A rectifier needs a conductor from the top of each diode chip to the neighbouring copper pad. Take the middle of the 3.3 mm gap between the two pads as datum, at the height of their top faces. The chip is 5 mm square, centred 5.2 mm to one side; its 4 x 4 mm contact lies 0.4 mm up. The far pad is bare from 1.65 to 8.3 mm on the other side, and a terminal conductor starts 8.35 mm out on the chip's side. Opposed conductors need 1 mm between them, except at the chip itself. Nothing may rise above 4 mm. It carries 21 A RMS and a 370 A half wave of 10 ms, is soldered at both ends and sealed in gel. A loading jig must tell the ends apart; 120,000 a year.

I stamp and bend it from copper strip, 3.4 x 0.9 mm. The section of 3.06 mm² carries 21 A at 6.9 A/mm², cooled at both ends, and the surge warms it by less than 1 K.

The width leaves 0.3 mm of the 4 mm contact free on each side, and the toe stops at 6.9 mm, also 0.3 short of the contact's edge. That keeps 1.45 mm to the terminal conductor.

Between its ends the strip arches to 3 mm, so its underside passes about 2 mm over the edge of the chip's pad. The arch also lets it flex. Ramps of 45 degrees bring it down; it passes the chip's edge at about 0.5 mm. Inside bend radii equal the strip's thickness.

A 1 mm hole in the heel takes a pin in the jig, so a reversed jumper will not lie down.

CAD program (OpenSCAD, mm):

```openscad
// Jumper.

$fn = 96;

CHIP_T = 0.4;
JUMPER_W = 3.4;
JUMPER_T = 0.9;
JUMPER_H = 3;
JUMPER_CORNER_R = 0.6;
JUMPER_HEEL = -7.6;  // from the middle of the pads' gap
JUMPER_CREST = [-0.4, 1.8];
JUMPER_TOE = 6.9;
JUMPER_HOLE = 1;  // takes the jig's pin, so that the jumper can't lie reversed
JUMPER_HOLE_X = -5.7;

EPS = 0.01;

function heading(a, b) = atan2(b[1] - a[1], b[0] - a[0]);
function normal(angle) = [-sin(angle), cos(angle)];

// The points of a line with rounded corners, shifted to its left by shift.
function rounded_line(corners, radius, shift) =
    let (last = len(corners) - 1, steps = ceil($fn / 8))
    concat(
        [corners[0] + shift * normal(heading(corners[0], corners[1]))],
        [for (i = [1 : last - 1])
            let (
                a = heading(corners[i - 1], corners[i]),
                b = heading(corners[i], corners[i + 1]),
                r = sign(b - a) * radius,
                centre = corners[i] + r / cos((b - a) / 2) * normal((a + b) / 2)
            )
            for (k = [0 : steps])
                centre + (shift - r) * normal(a + (b - a) * k / steps)],
        [corners[last] + shift * normal(heading(corners[last - 1], corners[last]))]
    );

// A strip along a middle line in x and z, with inside radii of one thickness.
module bent_strip(corners, thickness, width) {
    upper = rounded_line(corners, 1.5 * thickness, thickness / 2);
    lower = rounded_line(corners, 1.5 * thickness, -thickness / 2);
    rotate([90, 0, 0])
        linear_extrude(width, center = true)
            polygon(concat(upper, [for (i = [len(lower) - 1 : -1 : 0]) lower[i]]));
}

// From a pad over the gap and down to a chip's anode, on ramps of 45 degrees.
// Both ends run past the outline that trims them.
function jumper_line() =
    let (
        foot = JUMPER_T / 2,
        crest = JUMPER_H - JUMPER_T / 2,
        toe = CHIP_T + JUMPER_T / 2,
        up = JUMPER_CREST[0],
        down = JUMPER_CREST[1]
    )
    [[JUMPER_HEEL - EPS, foot], [up - (crest - foot), foot], [up, crest],
     [down, crest], [down + (crest - toe), toe], [JUMPER_TOE + EPS, toe]];

module jumper_outline() {
    difference() {
        offset(r = JUMPER_CORNER_R)
            offset(delta = -JUMPER_CORNER_R)
                translate([JUMPER_HEEL, -JUMPER_W / 2])
                    square([JUMPER_TOE - JUMPER_HEEL, JUMPER_W]);
        translate([JUMPER_HOLE_X, 0])
            circle(d = JUMPER_HOLE);
    }
}

intersection() {
    bent_strip(jumper_line(), JUMPER_T, JUMPER_W + 2 * EPS);
    translate([0, 0, -EPS])
        linear_extrude(JUMPER_H + 2 * EPS)
            jumper_outline();
}
```
